Between a robot's body and its deck runs a gap that must be closed all round against dust and dropped screws. An upright wall on the body's rim will carry a bought sponge seal; please design the wall.

Datum: the body's centre, at the top of the rim.

- The rim is a flat 3 mm steel ring, 690 x 560 mm outside and 618 x 488 mm inside, corners clipped by 30 mm.
- Screw heads, 7.6 mm across, stand on it at (±250, ±252) and (±317, ±185).
- The deck's flat underside lies at z = 46. It reaches to x = ±341 and y = ±276.
- The seal clips over a 2 mm edge and stands 8 mm above it. It should be squeezed by a quarter.

The wall carries only the seal's pressure. Sixty robots a year.

The seal sets the height: 8 mm squeezed by a quarter leaves 6 mm, and 46 - 6 = 40 mm. It also sets the sheet, at 2 mm. I take S235, so that the wall can be welded to the steel rim and coated with it.

A closed ring can't be folded from one strip on a press brake, so the wall is made in two equal halves, 120 a year. Each is a laser-cut strip about 1,150 mm long with four folds of 45°, and the halves meet at the middle of the robot's ends with a 0.6 mm gap. Left open, these two gaps would be slits below the seal, and let dust in. So once the halves are welded to the rim, each gap is closed with a butt weld over its whole 40 mm, before the wall is coated. Where the seal clips on, the weld is ground flush on top and on both faces, so that the seal finds a 2 mm edge there too.

The outer faces lie at x = ±328 and y = ±263. That is 13 mm inside the deck's edge, so the seal presses on flat metal, and the inner faces pass the screw heads with 5 mm to spare. The clipped corners follow the rim.

CAD program (build123d, mm):

```python
"""Neck half."""

from build123d import *

BODY_L, BODY_W = 700, 570  # over the corner covers
PROUD = 5
SKIN = 2
PANEL_X, PANEL_Y = BODY_L / 2 - PROUD, BODY_W / 2 - PROUD
LEDGE_Z = 299
LEDGE_T = 3
NECK_IN = 17
NECK_CLIP = 30
NECK_TOP = 342


def outline(points, plane=Plane.XY):
    """A closed outline; a third number on a point rounds that corner."""
    flat = [p[:2] for p in points]
    clockwise = sum(a[0] * b[1] - b[0] * a[1] for a, b in zip(flat, flat[1:] + flat[:1])) < 0
    with BuildSketch(plane) as sketch:
        Polygon(*(flat[::-1] if clockwise else flat), align=None)
        for x, y, radius in (p for p in points if len(p) == 3):
            fillet(sketch.vertices().sort_by_distance((x, y, 0))[0], radius)
    return sketch.sketch


def folded(points, thickness, radius, plane):
    """The section of a bent sheet: points run along one face, and the metal lies to their left."""
    ways = [(Vector(b) - Vector(a)).normalized() for a, b in zip(points, points[1:])]
    near, far = [], []
    for point, before, after in zip(points, ways[:1] + ways, ways + ways[-1:]):
        across = Vector(-before.Y - after.Y, before.X + after.X) * (thickness / (1 + before.dot(after)))
        turn = before.cross(after).Z
        radii = [(), ()] if abs(turn) < 1e-6 else [(radius + thickness,), (radius,)][:: 1 if turn > 0 else -1]
        near.append((*point, *radii[0]))
        far.append((point[0] + across.X, point[1] + across.Y, *radii[1]))
    return outline(near + far[::-1], plane)


x, y = PANEL_X - NECK_IN, PANEL_Y - NECK_IN
# Each end stops 0.3 short of the middle; the gap between the halves is welded shut over its whole height
path = [(-x, -0.3), (-x, NECK_CLIP - y), (NECK_CLIP - x, -y), (x - NECK_CLIP, -y), (x, NECK_CLIP - y), (x, -0.3)]
with BuildPart() as part:
    extrude(folded(path, SKIN, SKIN, Plane.XY), NECK_TOP - LEDGE_Z - LEDGE_T)

result = part.part
```
